A robotic mower's nose rests on two free-swivelling casters, so 40 forks are needed a year. Each must follow turns on the spot and carry up to 71 N if the mower tips onto it.

Heights are above the ground, on the swivel's axis.
- Wheel: 50 mm diameter, 20 mm wide, with a 22 mm hub that turns on a steel sleeve 8 mm across and 23 mm long. An M6 x 40 bolt and lock nut go through the sleeve.
- Swivel: two ball bearings, 5 x 16 x 5 mm, outer ring's bore 13 mm, from 47 to 52 and from 54 to 59 mm. Two washers, 10 mm across and 1 mm thick each, fill the gap between their inner rings, and an M5 bolt from below draws rings and washers against a fixed stem.
- The stem's collar, 18 mm across, begins at 59.5 mm and does not turn.
- Wheel and fork together must sweep no more than 54 mm from the axis.
- Grass and dirt; sun-heated to 70 °C.

For the wheel to trail, its axle must lie behind the swivel. I take 25 mm, which keeps the wheel's sweep at about 50 mm.

The fork is printed in ASA, which stands the 70 °C, upside down on its crown with the bearing seats upright. Both seats are then bored to 15.92 mm. ASA outgrows steel by about 0.06 mm over 50 K, so the 0.08 mm of press is not lost in the sun. A shoulder between the seats keeps the bearings apart, chamfered so that it prints without support.

The crown ends at 58.5 mm, 1 mm under the fixed collar. With bearing centres 7 mm apart, 71 N at 25 mm loads each with about 250 N, or about 4 MPa on the shallower seat.

The legs are 5 mm thick and 23 mm apart. The M6 bolt clamps them on the sleeve, while the 22 mm hub stays free. Round the tyre there is 2 mm of room.

The model, in build123d:

```python
"""Caster fork. The swivel is the z axis, and the ground is z = 0."""

from build123d import *

UP = (0, 0, 1)
DOWN = (0, 0, -1)
CUT = Mode.SUBTRACT
SWIVEL_PRESS = 0.08
TRAIL = 25
CASTER_D = 50
FORK_GAP, FORK_LEG, FORK_Z = 23, 5, (47, 58.5)
SWIVEL_BEARING, SWIVEL_BEARING_Z = (5, 8.5, 13, 16, 5), (47, 54)  # 625


def seat(at, way=UP, x_dir=None):
    """A place whose z axis points along way."""
    return Plane(origin=at, x_dir=x_dir, z_dir=way).location


HIGH = (Align.CENTER, Align.CENTER, Align.MAX)


def block(x0, x1, y0, y1, z0, z1, mode=Mode.ADD):
    with Locations(((x0 + x1) / 2, (y0 + y1) / 2, (z0 + z1) / 2)):
        Box(abs(x1 - x0), abs(y1 - y0), abs(z1 - z0), mode=mode)


def rods(places, d, start, end, mode=Mode.ADD):
    """A cylinder along the z axis of each place."""
    with Locations(*[p * Pos(0, 0, (start + end) / 2) for p in places]):
        Cylinder(d / 2, abs(end - start), mode=mode)


def lead_in(places, d, size=0.5):
    """A chamfer at the mouth of a bore that lies under each place."""
    with Locations(*places):
        Cone(d / 2 - 0.1, d / 2 + size, size + 0.1, align=HIGH, mode=CUT)


low, top = FORK_Z
half, axle_z, (_, _, ring, outside, width) = FORK_GAP / 2 + FORK_LEG, CASTER_D / 2, SWIVEL_BEARING
axle = [seat((TRAIL, 0, axle_z), (0, 1, 0))]
with BuildPart() as fork:
    with BuildSketch(Plane.XZ):
        Polygon((-half, top), (-half, low), (TRAIL - 6, axle_z - 6), (TRAIL + 8.5, axle_z), (TRAIL + 3, top), align=None)
        with Locations((TRAIL, axle_z)):
            Circle(8.5)
    extrude(amount=half, both=True)
    with BuildSketch():
        Circle(half)
        Rectangle(2 * TRAIL, 2 * half, align=(Align.MIN, Align.CENTER))
    extrude(amount=top, mode=Mode.INTERSECT)
    block(-half, 2 * TRAIL, -FORK_GAP / 2, FORK_GAP / 2, 0, low, CUT)
    rods(axle, CASTER_D + 4, -FORK_GAP / 2, FORK_GAP / 2, CUT)
    rods(axle, 6.2, -half, half, CUT)
    rods([Location()], ring + 1, low, top, CUT)
    lead_in([Pos(0, 0, SWIVEL_BEARING_Z[1])], ring + 1, 0.7)  # so that the shoulder prints without support
    rods([Pos(0, 0, z) for z in SWIVEL_BEARING_Z], outside - SWIVEL_PRESS, 0, width, CUT)  # seats for two 625
    lead_in([Pos(0, 0, top), seat((0, 0, low), DOWN)], outside, 0.4)

result = fork.part
```
